Each drive wheel of an indoor robot needs an axle that keeps the wheel's load away from its gearbox. Positions are in mm outward from the gearmotor's mounting face.

- A jaw coupling offers a 12 mm bore with a 4 mm keyway from 25 to 40. The motor's shaft ends at 24.
- A 6002 bearing lies at 44.8 to 53.8 and a 6202 at 74.8 to 85.8, both with 15 mm bores. The 6202 locates the axle endways.
- A loose spacer fills 85.8 to 105.
- The wheel's hub, bore 15 mm with a 5 mm keyway, spans 105 to 135. It must come off from outside, and be drawn tight against spacer and bearing.
- The wheel's middle is at 122. It carries 350 N.
- Torque: 4.3 N·m rated, 8 N·m peak.
- Floors are mopped, so it gets damp.
- Yearly need: 10.

Bending peaks at the outer bearing. The wheel's 350 N acts 42 mm outside the bearing's middle: 14.6 N·m, or 44 MPa in 15 mm. At the coupling, 8 N·m gives about 48 MPa in shear even if only the 9.5 mm beside the keyseat counts. Stainless 303 carries that, resists damp and turns freely.

All steps fall away from one 19 mm shoulder, 21 mm long. The 6002 is pressed on from the coupling's end and the 6202 from the other. Their seats are 12 µm over 15 mm for a light press, while the hub and coupling seats are 20 µm under size, so those parts slide on.

The axle is 108.5 mm long and ends 0.5 mm inside the hub's face. A screw in its M6 end thread can therefore pull hub, spacer and inner ring against the shoulder. Both keyseats lie on one side and are milled in one set-up.

The part in CadQuery (millimetres):

```python
"""Axle. z = 0 is its coupling end, 26 mm outward from the gearmotor's mounting face, and z points outward.

Names that end in _X count from the robot's middle, where that face is at 98.
"""

import math
import cadquery as cq

UP = (0, 0, 1)
RIGHT = (1, 0, 0)
PITCH = {3: 0.5, 4: 0.7, 5: 0.8, 6: 1, 8: 1.25, 10: 1.5}  # ISO metric coarse
HALF_W = 200
SKIN = 1
TUBE = 20
POST_X = HALF_W - SKIN - TUBE / 2
INNER_X = POST_X - TUBE / 2
BORE = 15
FIXED = dict(d=35, w=11, race=21.4)
END_PLAY, SHOULDER_D, SHOULDER_LEN = 0.2, 19, 21
HOUSING_FLANGE_T = 5
SEAT_Z = HOUSING_FLANGE_T - END_PLAY - FIXED["w"]
AXLE_X, COUPLING_SEAT, COUPLING_SEAT_LEN = 124, 12, 16
PRESS, SLIP = 0.012, 0.02
FIXED_X = INNER_X + SEAT_Z
SPACER_X = FIXED_X + FIXED["w"]
HUB_X = 203
HUB_LEN = 30
AXLE_LEN = HUB_X + HUB_LEN - 0.5 - AXLE_X
AXLE_TAP, AXLE_DRILL = 17, 21
COUPLING_KEY = dict(w=4, length=12, z=8, d=COUPLING_SEAT, depth=2.5)  # DIN 6885 A 4 x 4 x 12
WHEEL_KEY = dict(w=5, length=20, z=94, d=BORE, depth=3)  # DIN 6885 A 5 x 5 x 20


def half_section(*corners):
    """What is revolved about Z, from its (radius, z) corners."""
    return cq.Workplane("XZ").polyline(corners).close()


def tapped_hole(d, thread, drilled):
    """The room of a blind tapped hole below z = 0, with the drill's point."""
    core = (d - PITCH[d]) / 2
    section = half_section((0, 0), (d / 2, 0), (d / 2, -thread), (core, -thread), (core, -drilled), (0, -drilled - core * math.tan(math.radians(31))))
    return section.revolve(360, (0, 0, 0), (0, 1, 0))


def axle_profile():
    """(radius, z) from the coupling's end: coupling seat, a bearing seat k6 on each side of the shoulder, hub seat."""
    small, journal, big, seat = (COUPLING_SEAT - SLIP) / 2, (BORE + PRESS) / 2, SHOULDER_D / 2, (BORE - SLIP) / 2
    step, outer, edge = COUPLING_SEAT_LEN, FIXED_X - AXLE_X, SPACER_X - AXLE_X
    inner = outer - SHOULDER_LEN
    return [(small - 0.5, 0), (small, 0.5), (small, step), (journal - 0.5, step), (journal, step + 1), (journal, inner), (big, inner),
            (big, outer), (journal, outer), (journal, edge - 0.5), (seat, edge), (seat, AXLE_LEN - 0.5), (seat - 0.5, AXLE_LEN)]


part = half_section((0, 0), *axle_profile(), (0, AXLE_LEN)).revolve(360, (0, 0, 0), (0, 1, 0))
for key in (COUPLING_KEY, WHEEL_KEY):
    floor = cq.Plane(origin=(key["d"] / 2 - key["depth"], 0, key["z"]), xDir=UP, normal=RIGHT)
    part = part.cut(cq.Workplane(floor).slot2D(key["length"], key["w"]).extrude(key["w"]))
part = part.cut(tapped_hole(6, AXLE_TAP, AXLE_DRILL).translate((0, 0, AXLE_LEN)))

result = part
```
